A walk-behind glazing robot has a welded chassis with a battery and charger bay behind its front axle. This part closes the front of that bay and ties the side plates together. Heights are from the ground, widths from the middle.

- Side plates: inner faces 182 mm either side of the middle.
- Floor plate: 8 mm thick, underside at 170 mm; its front edge meets this part.
- The axle's gear case comes to 17 mm ahead of the floor's front edge and slides sideways with the axle.
- An electrics tray lies above, underside at 485 mm.
- Two cables, 8 and 5 mm, pass forward at 390 mm, through a bought bush for a 50 mm hole on the middle line.
- Wet, dirty site use; 60 a year.

The part has to fill a gap of 364 mm, hold two side plates square and stay within 17 mm of depth. A flat plate does all three. I take 10 mm S355, laser cut and welded to sides and floor, then powder coated with the chassis. It leaves 7 mm to the gear case, which a folded flange or a rib on the front would use up.

The lower edge is at 170 mm, flush with the floor's underside, so the floor's front edge is covered over its whole thickness. The upper edge is at 440 mm, 45 mm below the tray. The 50 mm bush hole is cut in the same pass, centred at 390 mm, and leaves 25 mm of plate above it. Nothing needs machining after welding.

The part in CadQuery (millimetres):

```python
"""Front bulkhead, drawn lying on its front face: x from the middle, y the height from the ground, z toward the rear."""

import cadquery as cq

PLATE = 10
INSIDE = 182
FLOOR_Z = 178
FLOOR_T = 8
FRONT_WAY_Z = 390
BUSH_D = 50
BOTTOM = FLOOR_Z - FLOOR_T
TOP = 440


result = (
    cq.Workplane("XY")
    .moveTo(0, (BOTTOM + TOP) / 2)
    .rect(2 * INSIDE, TOP - BOTTOM)
    .moveTo(0, FRONT_WAY_Z)
    .circle(BUSH_D / 2)
    .extrude(PLATE)
)
```
